The hand-sized controller of a model car is open at both ends, and one design of cover must close either. Datum: the middle of the case's underside, sizes in mm. The shells end 49.0 from the middle; their outline is 71.8 wide, from 14.5 to 41 high, with 4.5 radii at the upper corners and square lower ones. Four lead sockets, each 12.8 wide and 12 high, are centred 25.6 up and 7.2 and 21.6 to each side, with their mouths 55.5 from the middle. At one end a USB socket replaces an outer one: 12 wide, centred 21.0 out, from 20.6 to 31.6 high. The case's upright 2.2 screws stand 45 from the middle and 31.8 to each side, and cross an open gap from 16 to 19 high. Plugs load the sockets, not the cover, so it sees only handling. Yearly quantity: 100,000.

Handling is the only load, so the cap is a thin ABS shell with 1.5 mm walls, injection moulded and parted at its rim. It follows the case's outline but for the lower corners, which it rounds by 4.5 mm as well: there the shells' square corners stand 1.9 mm proud, though the opening stays covered. It starts 0.4 mm off the shells and ends 56 mm from the middle, which hides the socket mouths 0.5 mm behind its face.

The screws that close the case can hold it as well. Two tabs reach into the open gap, and each has a 2.5 mm hole round a screw, formed by a pin slide. The tabs are about 2.9 mm thick at the screws, so they slip into the 3 mm gap, and no extra fastener is needed. Inside the cap, each tab is solid with the wall under it and beside it. A plain tab would leave two slits there. The one under it, where its draft runs against the wall's, would be 0.06 mm wide at the rim and close 2.8 mm in. The one beside its outer edge, which stops just short of the wall, would run from the rim to the face, at most 0.36 mm wide, and close 1.4 mm down, in the rounded corner. Both are too thin for steel in the mould, so the cap fills them.

Four equal openings of 13.4 x 12.6 mm leave 0.3 mm round each lead socket. The outer ones also clear the USB socket, though by only 0.1 mm on its inner side. That lets one mould serve both ends. The bars between the openings are 1 mm wide, enough because the plugs do not push on them.

The model, in CadQuery:

```python
"""End cap. Its rim lies on z = 0 and its face at +z; x runs across the case and y up. The case screws pass through its two tabs."""

import cadquery as cq

DRAFT = 0.6  # degrees, on the walls of the shell and the tabs

WALL = 1.5
SCREW_CLEAR = 2.5
SOCKET_W = 12.8
SOCKET_H = 12


def rib(x0, x1, y0, y1, root, tip):
    """A block with draft on its four sides; the sizes hold at its root."""
    return (
        cq.Workplane("XY", origin=((x0 + x1) / 2, (y0 + y1) / 2, root))
        .rect(abs(x1 - x0), abs(y1 - y0))
        .extrude(tip - root, taper=DRAFT)
    )


CASE_L = 112
CASE_W = 71.8
CASE_H = 41
CASE_EDGE = 4.5
CAP_L = 6.6
CAP_AT = CASE_L / 2 - CAP_L
DECK_AT = 14.5
CASE_SCREWS = [(x * 45, y * 31.8) for x in (-1, 1) for y in (-1, 1)]
TAB_T = 3.0
MAIN_BOARD_AT = 31.6
PORTS = [(k - 1.5) * 14.4 for k in range(4)]
PORT_AT = MAIN_BOARD_AT - SOCKET_H / 2


def case_section(inset, bottom):
    return (
        cq.Sketch()
        .push([(0, (bottom + CASE_H) / 2)])
        .rect(CASE_W - 2 * inset, CASE_H - bottom - 2 * inset)
        .reset()
        .vertices()
        .fillet(CASE_EDGE - inset)
    )


def pad(outline, height):
    """The outline drawn with draft from the rim to a height."""
    return cq.Workplane("XY").placeSketch(outline).extrude(height, taper=DRAFT)


tab_hole, tab_foot = CAP_AT - CASE_SCREWS[-1][0], DECK_AT + WALL

part = pad(case_section(0, DECK_AT), CAP_L).faces(">Z").edges().fillet(1.6)
part = part.cut(pad(case_section(WALL, DECK_AT), CAP_L - WALL))

for side in (-1, 1):
    at = side * CASE_SCREWS[-1][1]
    part = part.union(rib(at - side * 3.2, at + side * 2.3, tab_foot, tab_foot + TAB_T + 0.08, CAP_L - 1, -tab_hole - 3))
    # Inside the cap the tab is solid with the wall, where a plain tab would leave slits
    part = part.union(
        rib(at - side * 3.2, side * CASE_W / 2, DECK_AT, tab_foot + TAB_T + 0.08, CAP_L - 1, 0)
        .intersect(pad(case_section(WALL / 2, DECK_AT), CAP_L - 1))
    )
    part = part.cut(
        cq.Workplane("XZ", origin=(at, tab_foot + TAB_T / 2, -tab_hole))
        .circle(SCREW_CLEAR / 2)
        .extrude(TAB_T, both=True)
    )

part = part.cut(
    cq.Workplane("XY", origin=(0, 0, CAP_L - WALL))
    .pushPoints([(y, PORT_AT) for y in PORTS])
    .rect(SOCKET_W + 0.6, SOCKET_H + 0.6)
    .extrude(WALL)
)

result = part
```
